Each end of a gripper's jaw channel needs a cover, 3,000 a year in all. In mm: x from the gripper's centre plane, z above its base, thickness outward from the end face.

- The end face is 36 wide, from z 16.8 to 37.5, with its top corners bevelled by 3.3 at 45 degrees, and with M2.5 threads for countersunk screws at x ±13.6, z 22 and 33.
- A steel jaw, 11.6 wide with its underside at z 23.5, slides out through the cover by 6. Fingers sit on top of it, so the way above stays open.
- Each jaw flank has a round groove, 3.04 wide, centred at x ±6.3, z 31.7. Guide rods of 3 mm lie in these grooves and end at the face. The cover keeps them in and keeps dirt out.
- Light knocks, grease, 5 to 60 °C.

A U shape leaves the jaw's path open: the window is 12.2 mm wide and starts at z 23.1, so the jaw passes with 0.3 mm at each side and 0.4 mm below.

The guide rods lie right at the window's edge. Two round lobes of 1.3 mm radius reach inward over their ends and hold them in. They also fill most of the jaw's grooves, with about 0.2 mm of clearance, and so keep out coarse dirt.

At 3,000 a year, a simple two-plate mould pays. Acetal stands grease and slides well if a jaw should rub. The cover is 2.2 mm thick, enough to sink the 1.5 mm screw heads flush. All features open in one direction, and the sides have 1 degree of draft. The outer face has shallow panels, 0.5 mm deep, between ribs, and full thickness stays around the screws. The cover is symmetrical, so one moulding fits both ends.

CAD program (CadQuery, mm):

```python
"""End cover. Its back lies on z = 0; y is the height above the gripper's base."""

import cadquery as cq

SIDES = (-1, 1)
GUIDE_X = 6.3
GUIDE_Z = 31.7
COVER_W, COVER_T, COVER_Z0, COVER_Z1 = 33.8, 2.2, 17.8, 36.7
COVER_BEVEL, COVER_R, COVER_EDGE_R = 3, 0.5, 0.25
WINDOW_W, WINDOW_Z = 12.2, 23.1
LOBE_R, LOBE_T = 1.3, 1.3
COVER_SCREW_X, COVER_SCREW_Z = 13.6, (22, 33)
COVER_BOSS_R, COVER_DRAFT = 3.2, 1
PANEL_DEPTH, PANEL_DRAFT, PANEL_R = 0.5, 3, 0.25
PANELS = [(7.3, 10.3, 31.8, 35.5), (7.3, 10.6, 25.4, 30.6), (11.7, 15.6, 24.3, 30.7), (7.3, 10.6, 19.2, 24.2), (5.2, 10.6, 19.2, 21.7), (-4.1, 4.1, 19.2, 21.7)]  # x0, x1, z0, z1
HEADS = {2.5: (4.7, 1.5, 2.7, 2.7, 5), 3: (5.6, 1.65, 3, 3.2, 6)}
COVER_M = 2.5
COVER_SPOTS = [(side * COVER_SCREW_X, z) for side in SIDES for z in COVER_SCREW_Z]


def countersunk_holes(body, spots, top, m, sunk=0.0):
    """Clearance holes and seats for countersunk screws whose heads lie sunk below the face at z = top."""
    _, head_h, _, clearance, seat_d = HEADS[m]
    rim = sunk + head_h - (seat_d - m) / 2
    return (
        body.copyWorkplane(cq.Workplane("XY", origin=(0, 0, top)))
        .pushPoints(spots)
        .hole(seat_d, rim)
        .copyWorkplane(cq.Workplane("XY", origin=(0, 0, top - rim)))
        .pushPoints(spots)
        .cskHole(clearance, seat_d, 90)
    )


half = COVER_W / 2
right = [
    (half, COVER_Z0), (half, COVER_Z1 - COVER_BEVEL), (half - COVER_BEVEL, COVER_Z1), (WINDOW_W / 2, COVER_Z1),
    (WINDOW_W / 2, WINDOW_Z)]
left = [(-x, z) for x, z in reversed(right)]
outline = cq.Sketch().polygon(right + left + right[:1]).vertices().fillet(COVER_R)
cover = (
    cq.Workplane("XY")
    .placeSketch(outline)
    .extrude(COVER_T, taper=COVER_DRAFT)
    .faces(">Z")
    .edges()
    .fillet(COVER_EDGE_R)
)

# Two lobes, set back from the face, keep the guide rods in and shield the jaws' grooves
lobes = (
    cq.Workplane("XY")
    .pushPoints([(side * GUIDE_X, GUIDE_Z) for side in SIDES])
    .circle(LOBE_R)
    .extrude(LOBE_T, taper=COVER_DRAFT)
)
cover = cover.union(lobes)

# Shallow panels between the ribs
outlines = cq.Sketch()
for x0, x1, z0, z1 in PANELS:
    outlines = outlines.push([((x0 + x1) / 2, (z0 + z1) / 2)]).rect(x1 - x0, z1 - z0).reset()
outlines = (
    outlines.push([(COVER_SCREW_X, z) for z in COVER_SCREW_Z])
    .circle(COVER_BOSS_R, mode="s")
    .reset()
    .clean()
    .vertices()
    .fillet(PANEL_R)
    .reset()
)
panels = (
    cq.Workplane("XY", origin=(0, 0, COVER_T))
    .placeSketch(outlines)
    .extrude(-PANEL_DEPTH, taper=PANEL_DRAFT)
)
cover = cover.cut(panels).cut(panels.mirror("YZ"))
cover = countersunk_holes(cover, COVER_SPOTS, COVER_T, COVER_M)

result = cover
```
